We need the ring that joins a drone's round canopy to its deck. It stays on the deck when the canopy comes off, and it centres the canopy when that goes back. Take the deck's top as height 0 and its centre as the axis.

The deck is a hexagon, 186 mm from centre to each flat, with flats facing 30°, 90° and so on. Lobes at its corners carry nuts 2 mm high from radius 203. The ring is held by twelve 2.9 mm tapping screws at radius 189, 19° either side of each flat's middle. The canopy's rim sits 11 mm up, 208 mm in outer radius with a 2.2 mm wall. Its four screw bosses end 15 mm up, at radius 193 and bearings 30°, 150°, 210° and 330°; their screws come from below. There the frame's floor, 35 mm under the deck's top, reaches out to 188 mm at its flats, and a loose 6 mm hose crosses under the screws at 30° and 150°. The load is only the canopy's weight and handling. Expect sun and spray chemicals. 1,000 a year.

The ring bridges from a deck screw circle at 189 mm to a canopy rim at 208 mm, outdoors. I mould it in ASA, which stands sunlight and water-based spray. The solvents in some neat concentrates craze it, first round tight screws, so splashes must be rinsed off at once. The concentrates in use are still to be tried on a screwed-down piece of ASA before the mould is ordered.

A flat flange 2 mm thick, from radius 181 to about 198, takes the twelve deck screws. From its edge the wall curves up and out to meet the canopy flush at the seam. Inside the seam a lip stands 3 mm up, 0.25 mm clear of the canopy's inner wall, and narrows toward its top. That centres the canopy before any screw goes in.

The four canopy screws lie at radius 193, outside the flats of deck and floor, so a slim driver reaches them from below with the ring in place. At 30° and 150° the hose is pushed aside first. Each has a hollow post that rises 15 mm to the canopy's boss. The screw's head sits up inside it under a 2 mm roof, and the post keeps a near-even wall of about 2 mm.

CAD program (CadQuery, mm):

```python
"""Canopy skirt."""

from math import cos, radians, sin
import cadquery as cq

ARMS = [60 * k for k in range(6)]  # anticlockwise from the right arm
SIDES = [30 + a for a in ARMS]  # the flats between the arms
DRAFT = 0.7
M3_CLEAR = 3.4
DECK_Z, DECK_T = 15.5, 2.5
DECK_TOP = DECK_Z + DECK_T
BOARD_SCREWS = [(178.5, -62), (178.5, 62)]
SHELL_T = 2.2
CANOPY_R = 208
SEAM_Z = 29
SKIRT_R0, SKIRT_R1, SKIRT_MID, SKIRT_T = 181, 198, (204.5, 22.5), 2
CANOPY_SCREW_R, CANOPY_SCREW_ANGLES, CANOPY_BOSS_Z = 193, (30, 150, 210, 330), 33


def polar(r, t, angle):
    """The point r out along a bearing and t to its left."""
    a = radians(angle)
    return r * cos(a) - t * sin(a), r * sin(a) + t * cos(a)


def pins(points, d, height, draft=DRAFT):
    """Drafted bosses or cored holes on the deck, d across at the foot."""
    return (
        cq.Workplane("XY", origin=(0, 0, DECK_TOP))
        .pushPoints(points)
        .circle(d / 2)
        .extrude(height, taper=draft)
    )


ALL_BOARD_SCREWS = [polar(r, t, a) for a in SIDES for r, t in BOARD_SCREWS]
CANOPY_SCREWS = [polar(CANOPY_SCREW_R, 0, a) for a in CANOPY_SCREW_ANGLES]


def make_skirt():
    """The canopy's tucked-in foot; it stays on the deck, and its lip centres the canopy. The deck's top is z = 18 here."""
    lip, flange = CANOPY_R - SHELL_T - 0.25, DECK_TOP + SKIRT_T
    skirt = (
        cq.Workplane("XZ")
        .moveTo(SKIRT_R1, DECK_TOP)
        .threePointArc(SKIRT_MID, (CANOPY_R - 0.02, SEAM_Z - 1.5))
        .lineTo(CANOPY_R, SEAM_Z)
        .lineTo(lip, SEAM_Z)
        .lineTo(lip - 0.2, SEAM_Z + 3)
        .lineTo(lip - 1.4, SEAM_Z + 3)
        .lineTo(lip - 1.6, SEAM_Z - 3)
        .threePointArc((SKIRT_MID[0] - 2.6, SKIRT_MID[1] + 0.2), (SKIRT_R1 - 0.6, flange))
        .lineTo(SKIRT_R0, flange)
        .lineTo(SKIRT_R0, DECK_TOP)
        .close()
        .revolve(360, (0, 0, 0), (0, 1, 0))
    )
    screw_holes = (
        cq.Workplane("XY", origin=(0, 0, DECK_TOP))
        .pushPoints(CANOPY_SCREWS)
        .circle(M3_CLEAR / 2)
        .extrude(20)
    )
    board_holes = (
        cq.Workplane("XY", origin=(0, 0, DECK_TOP))
        .pushPoints(ALL_BOARD_SCREWS)
        .circle(M3_CLEAR / 2)
        .extrude(SKIRT_T)
    )
    return (
        skirt.union(pins(CANOPY_SCREWS, 10.6, CANOPY_BOSS_Z - DECK_TOP, 1))
        .cut(pins(CANOPY_SCREWS, 7, CANOPY_BOSS_Z - DECK_TOP - SKIRT_T, 1))
        .cut(screw_holes)
        .cut(board_holes)
    )


result = make_skirt()
```
